A panel socket sits on a cast stand on top of a motor, and the joint between them has to keep out dust, water jets and oil.

From the socket's axis: its flange is 41.3 mm square with 4 mm corners, and its round body behind the flange is 33 mm across. The stand has an opening of 34.7 mm for that body. Around it, on the corners of a 31.75 mm square, stand four round metal lands, 5.6 mm across and 0.8 mm high, with an M3 screw through each. The flange must rest on these lands, because the socket's shell is earthed through them.

Make the seal for this joint. The yearly need is 6,000.

The flange comes down on metal at 0.8 mm, so I choose 1 mm nitrile sheet, which ends up squeezed by 20 %. It is cut flat on a steel-rule die and matches the flange's outline.

The holes at the corners have to pass the lands, not just the screws. They are 6 mm, 0.4 mm over the land, so no rubber gets caught between land and flange and breaks the earth path. The middle hole is 34 mm and clears the socket's body by 0.5 mm all round.

The narrow places decide whether it seals. Between the stand's opening and a land hole about 2.1 mm of rubber lies on metal, and outside a land hole 1.8 mm is left to the edge. Larger holes would eat into both.

CAD program (FreeCAD, mm):

```python
"""Power socket gasket."""

import FreeCAD as App
import Part
from FreeCAD import Vector

GASKET_T = 1
LAND_D = 5.6
LAND_ROOM = 0.4
SHELLS = {
    22: dict(flange=41.3, holes=31.75, thread=34.9, rear=33, ring=40.5, mouth=27, pin=3.6, pins=[(4, 7.5, 45)]),
    20: dict(flange=38.1, holes=29.36, thread=31.75, rear=30, ring=37.3, mouth=28.5, pin=1.6, pins=[(1, 0, 0), (5, 4.6, 90), (11, 9.4, 90)]),  # 17 pins in even rings
}
SOCKET_R = 4
SOCKET_PLAY = 1


def square(pitch):
    return [(x * pitch / 2, y * pitch / 2) for x, y in ((1, 1), (-1, 1), (-1, -1), (1, -1))]


shell = 22
hole = LAND_D + LAND_ROOM

s = SHELLS[shell]
gasket = Part.makeBox(s["flange"], s["flange"], GASKET_T, Vector(-s["flange"] / 2, -s["flange"] / 2, 0))
corners = [e for e in gasket.Edges if e.BoundBox.ZLength > GASKET_T / 2]
gasket = gasket.makeFillet(SOCKET_R, corners)

cutters = [Part.makeCylinder((s["rear"] + SOCKET_PLAY) / 2, GASKET_T)]
for x, y in square(s["holes"]):
    cutters.append(Part.makeCylinder(hole / 2, GASKET_T, Vector(x, y, 0)))
gasket = gasket.cut(cutters)

result = gasket
Part.show(result)
```
